- Stiffens a robot's 2 mm steel side wall, from inside, where a wheel drive is bolted on.
- All positions are from the wheel's axis: up the wall, and along it toward the robot's middle.
- The drive passes through with a neck 60 mm square. Four M6 screws from outside stand at ±22 up and ±41 along, and need threads here.
- The floor lies 46 mm below the axis, with a 2 mm inside bend.
- A cross member on the floor, 32 wide and 25 high, ends against this part. Its middle is 70 mm along, and the two are to be joined.
- A row of nuts, 8 mm across, sits on the wall 146 mm above the axis.
- The wheel tips the drive in and out with up to 30 N m.
- 240 a year, for a welded and coated hull.

The 30 N m should run up the wall and into the floor structure, not bend the thin sheet round the opening. I use a flat 4 mm plate of S355, laser cut with no bends.

It starts 40 mm below the axis, clear of the floor's bend. It is 104 mm wide at the opening and tapers to 50 at 140 mm up, just under the row of nuts. A tab runs 90 mm along, so it covers the cross member's full width and gives it a face to be welded to.

The window is 60.6 mm square, 0.3 mm clear of the neck on each side. Four 8.7 mm holes take M6 clinch nuts. Six 10 mm holes are for plug welds to the wall, spread from the axis to near the tip. The weakest section runs through the upper screw holes, beside the window, where about 33 mm of metal is left. With half the moment going up and half down, it would see about 170 MPa alone, under the steel's 355.

The model, in build123d:

```python
"""Axle doubler. Spreads a wheel's moment up the hull's wall, along +x; the cross member butts on its tab, toward +y."""

from build123d import *

SIDES = (-1, 1)
CLINCH = {3: 4.2, 4: 5.4, 5: 6.4, 6: 8.7}  # holes for clinch nuts by thread
WHEELBASE = 320
CROSS_X = 90
CROSS_W = 32
DOUBLER_W, DOUBLER_TIP, DOUBLER_FOOT, DOUBLER_RISE, DOUBLER_T, DOUBLER_TAB = 104, 50, 40, 140, 4, 28
PLUG_WELDS, PLUG_WELD_D = [(120, 0), (85, 0), (50, -28), (50, 28), (0, -41), (0, 41)], 10  # up the doubler and across it
GEAR_FLANGE = 60
HOUSING_HOLES = [(x * 41, y * 22) for x in SIDES for y in SIDES]
DOUBLER_WINDOW = GEAR_FLANGE + 0.6
WINDOW_R = 4

half, tip, waist = DOUBLER_W / 2, DOUBLER_TIP / 2, DOUBLER_WINDOW / 2
tab = WHEELBASE / 2 - CROSS_X + CROSS_W / 2 + 4
with BuildPart() as doubler:
    with BuildSketch() as plan:
        Polygon((-DOUBLER_FOOT, -half), (waist, -half), (DOUBLER_RISE, -tip), (DOUBLER_RISE, tip), (waist, half), (DOUBLER_TAB - DOUBLER_FOOT, tab), (-DOUBLER_FOOT, tab), align=None)
        fillet(plan.vertices(), 5)
        RectangleRounded(DOUBLER_WINDOW, DOUBLER_WINDOW, WINDOW_R, mode=Mode.SUBTRACT)
        for holes, d in (([(z, x) for x, z in HOUSING_HOLES], CLINCH[6]), (PLUG_WELDS, PLUG_WELD_D)):
            with Locations(*holes):
                Circle(d / 2, mode=Mode.SUBTRACT)
    extrude(amount=DOUBLER_T / 2, both=True)

result = doubler.part
```
